The helmet of a toy astronaut is a hollow ball in two halves. Yours is the front one, with the face pane.

Datum: the ball's centre, x forward, seam at x 0. The rear half is 25.4 mm across outside. A ring on it, 24.2 mm outside and 22.1 inside, stands 1.2 mm past the seam into your half. Each ear is a ball of 6.4 mm radius centred on the seam at y ±7.9, and both halves share it.

The neck, 8.6 mm thick, points at the centre and ends 9.2 mm below it. It leans 9° from the seam plane, so that at its lower end it lies mostly in your half. Body and rear half are in place before yours goes on from the front.

All parts of the figure have one pearly colour. Allow a 67 N pull. Quantity: 100,000 a year.

With one colour for the whole figure, the pane has to show by its relief. The pane is a ball surface of 12.7 mm radius, and the band round it stands 0.5 mm higher. That saves a second moulding or a paint step. The pane runs from 27° to 128.5° from the crown.

The half is moulded in PVC, open at the seam, with an inner radius of 11 mm. The wall is 1.7 mm at the pane and thicker at the ears.

A rebate of 24.25 mm, 1.3 mm deep, takes the rear half's ring. It leaves 0.05 mm across and 0.1 mm in depth for cement, and the ring keeps the two balls in line.

The neck's opening is 8.65 mm wide and runs out to the seam as a notch. The half can therefore be pushed straight on from the front, without stretching over the neck, and is cemented to neck and rear half together.

The model, in CadQuery:

```python
"""Visor."""

from math import cos, radians, sin, tan
import cadquery as cq

HELMET_D = 25.4
HELMET_WALL = 1.7
HELMET_RIM = 0.5
HELMET_NOD = 9
VISOR_FROM, VISOR_TO = 25, 130  # degrees from the crown, of points 25.4 from the centre; the pane's edges aim at them from x = 1
EAR_R, EAR_Y = 6.4, 7.9  # the ball that each ear is part of
NECK_D = 8.6


def ball(radius):
    return cq.Workplane("YZ").sphere(radius)


def helmet_form():
    """The front half of the helmet as a solid: x = 0 is the seam behind the head band."""
    r = HELMET_D / 2
    rays = [(2 * r * sin(radians(a)), 2 * r * cos(radians(a))) for a in (VISOR_FROM, (VISOR_FROM + VISOR_TO) / 2, VISOR_TO)]
    window = cq.Workplane("XZ").polyline([(1, 0), *rays]).close().extrude(20, both=True).cut(ball(r))
    ears = cq.Workplane("YZ").pushPoints([(EAR_Y, 0), (-EAR_Y, 0)]).sphere(EAR_R)
    front = cq.Workplane("YZ").rect(2 * HELMET_D, 2 * HELMET_D).extrude(HELMET_D)
    return ball(r + HELMET_RIM).cut(window).union(ears).intersect(front)


def neck_opening():
    """The neck enters the visor half, through a notch that is open to the seam."""
    r, depth = NECK_D / 2 + 0.025, HELMET_D / 2 + 1
    neck = (
        cq.Workplane("XY")
        .circle(r)
        .extrude(-depth)
        .rotate((0, 0, 0), (0, 0, 1), 90)
        .rotate((0, 0, 0), (0, 1, 0), -HELMET_NOD)
    )
    notch = (
        cq.Workplane("XZ")
        .polyline([(0, 0), (0, -depth), (depth * tan(radians(HELMET_NOD)), -depth)])
        .close()
        .extrude(r, both=True)
    )
    return neck.union(notch)


def make_visor():
    inner = HELMET_D - 2 * HELMET_WALL
    rebate = cq.Workplane("YZ").circle((inner + 2.25) / 2).extrude(1.3)
    return helmet_form().cut(ball(inner / 2)).cut(rebate).cut(neck_opening())


result = make_visor()
```
